Inside the wrist and turret joints of a rover arm, two planetary stages run in one ring gear. This part links them: it collects the torque of the first stage's three planets and hands it to the sun of the second.

From the gear axis:
- The planets turn on 4 mm hardened pins, 10 mm long, at 9.75 mm radius and 120° apart. The planets are 6 mm wide.
- The second sun has a hexagonal shank, 6.5 mm across flats and 4 mm long, which must not work loose.
- The ring gear's teeth leave a clear bore of 29 mm.
- Between the two sets of planets there is 4.4 mm.

When a joint hits its stop with 26 N m, this part carries 6 N m. It runs with a film of grease at -105 °C. Four a year.

With only 4.4 mm between the stages, this has to be a plain disc. At 4 mm thick it keeps 0.2 mm from the planets on each side, and at 28 mm across it clears the ring's teeth by 0.5 mm all round.

Each pin carries 6 / (3 x 0.00975) = 205 N at a stop. The pins are pressed into holes reamed to 3.98 mm, 4 mm deep, which leaves 6 mm standing out for the planet. There is 2.25 mm of metal outside each hole, and at least 4 mm between it and the hexagon.

The hexagonal hole is broached 0.02 mm under the shank, so the sun is a press fit and cannot rattle when the joint reverses. Press fits at four places want a tough steel, hence 42CrMo4. No teeth run on this part, so it needs no hardened case. It is turned from the bar, then reamed and broached.

CAD program (build123d, mm):

```python
"""Carrier."""

from build123d import *

PRESS = 0.02
EDGE = 0.3  # lead-in chamfer
MODULE = 0.5
SUN = 18
PLANET = 21
PLANETS = 3
ORBIT = MODULE * (SUN + PLANET) / 2
CARRIER_T = 4
CARRIER_D = 28
PLANET_PIN = 4
SUN_HEX = 6.5


def half_section(*corners):
    """Half of a turned section from its corners: (diameter, z), or (diameter, z, chamfer)."""
    points = []
    for before, (d, z, *edge), after in zip(corners[-1:] + corners[:-1], corners, corners[1:] + corners[:1]):
        here = Vector(d / 2, z)
        points += [here + (Vector(p[0] / 2, p[1]) - here).normalized() * edge[0] for p in (before, after)] if edge else [here]
    with BuildSketch(Plane.XZ) as half:
        with BuildLine():
            Polyline(*points, close=True)
        make_face()
    return half.sketch


with BuildPart() as carrier:
    revolve(half_section((0, 0), (CARRIER_D, 0, EDGE), (CARRIER_D, CARRIER_T, EDGE), (0, CARRIER_T)), Axis.Z)
    with BuildSketch():
        RegularPolygon((SUN_HEX - PRESS) / 2, 6, major_radius=False)
    extrude(amount=CARRIER_T, mode=Mode.SUBTRACT)
    with PolarLocations(ORBIT, PLANETS):
        Hole((PLANET_PIN - PRESS) / 2)

result = carrier.part
```
